Keep a 6 x 19 x 6 mm self-aligning bearing from leaving its open seat at the end of a fork arm. The bearing lies flush with the arm's flat face, which has an eye of 12.5 mm radius and a nose 10 mm wide that ends 28 mm beyond the bearing's centre. One M3 thread is in the nose, 22 mm from that centre, and a raised step crosses the arm 14 mm behind it. A 10 mm screw head turns with the inner ring and must stay free. Outward load is 33 N at most; 200 are needed a year.

The keeper must press on the outer ring alone. Its 16.5 mm hole overlaps the 19 mm ring by 1.25 mm all round and leaves more than 3 mm beside the turning screw head.

With a single screw, the plate could swivel off the bearing. I end it in a straight edge 0.3 mm short of the arm's step, which stops it from turning and saves a second screw. The rest of the outline follows the eye and nose, so nothing projects.

It is 3 mm thick. The load bends it most at the screw, where 33 N × 22 mm acts on 6.6 mm of width: 726 / 9.9 = 73 MPa, comfortable for 6061-T6. The part is flat, so it is laser-cut from sheet, tumbled and anodised.

The part in build123d (millimetres):

```python
"""Bearing keeper."""

import math
from build123d import *

CLEAR = {2: 2.4, 3: 3.4, 4: 4.5, 5: 5.5, 6: 6.6, 8: 8.4}
FITTING = 15
TIP_BACK = 35
TIP_STEP = 14
TIP_EYE_R, TIP_NOSE, TIP_NOSE_H, TIP_NOSE_R, TIP_BLEND, TIP_SCREW_X = 12.5, 28, 10, 3, 6, 22
TIP_BLEND_X = (-13, 15.5)
TIP_RELIEF_D = 16.5
KEEPER_T, KEEPER_PLAY = 3, 0.3


def outline(circles):
    """The face inside a belt that is laid anticlockwise round circles (x, y, r)."""
    ways = []
    for (x0, y0, r0), (x1, y1, r1) in zip(circles, circles[1:] + circles[:1]):
        ways.append(math.atan2(y1 - y0, x1 - x0) + math.asin((r0 - r1) / math.hypot(x1 - x0, y1 - y0)))

    def touch(circle, way):
        return circle[0] + circle[2] * math.sin(way), circle[1] - circle[2] * math.cos(way)

    with BuildSketch() as sketch:
        with BuildLine():
            for k, circle in enumerate(circles):
                come, go = ways[k - 1], ways[k]
                if circle[2]:
                    turn = (go - come) % math.copysign(math.tau, circle[2])
                    ThreePointArc(touch(circle, come), touch(circle, come + turn / 2), touch(circle, go))
                Line(touch(circle, go), touch(circles[(k + 1) % len(circles)], go))
        make_face()
    return sketch.sketch


def flipped(circles):
    """The other side of an outline that is symmetric about the x axis."""
    return [(x, -y, r) for x, y, r in reversed(circles)]


def tip_plan():
    side = [(-TIP_BACK, -FITTING / 2, 0), (TIP_BLEND_X[0], -FITTING / 2 - TIP_BLEND, -TIP_BLEND), (0, 0, TIP_EYE_R),
            (TIP_BLEND_X[1], -TIP_NOSE_H / 2 - TIP_BLEND, -TIP_BLEND), (TIP_NOSE - TIP_NOSE_R, TIP_NOSE_R - TIP_NOSE_H / 2, TIP_NOSE_R)]
    return outline(side + flipped(side))


with BuildPart() as keeper:
    with BuildSketch():
        add(tip_plan())
        with Locations((KEEPER_PLAY - TIP_STEP, 0)):
            Rectangle(TIP_BACK, 2 * TIP_EYE_R, align=(Align.MAX, Align.CENTER), mode=Mode.SUBTRACT)  # the tip's step keeps it from turning
        Circle(TIP_RELIEF_D / 2, mode=Mode.SUBTRACT)
        with Locations((TIP_SCREW_X, 0)):
            Circle(CLEAR[3] / 2, mode=Mode.SUBTRACT)
    extrude(amount=KEEPER_T)

result = keeper.part
```
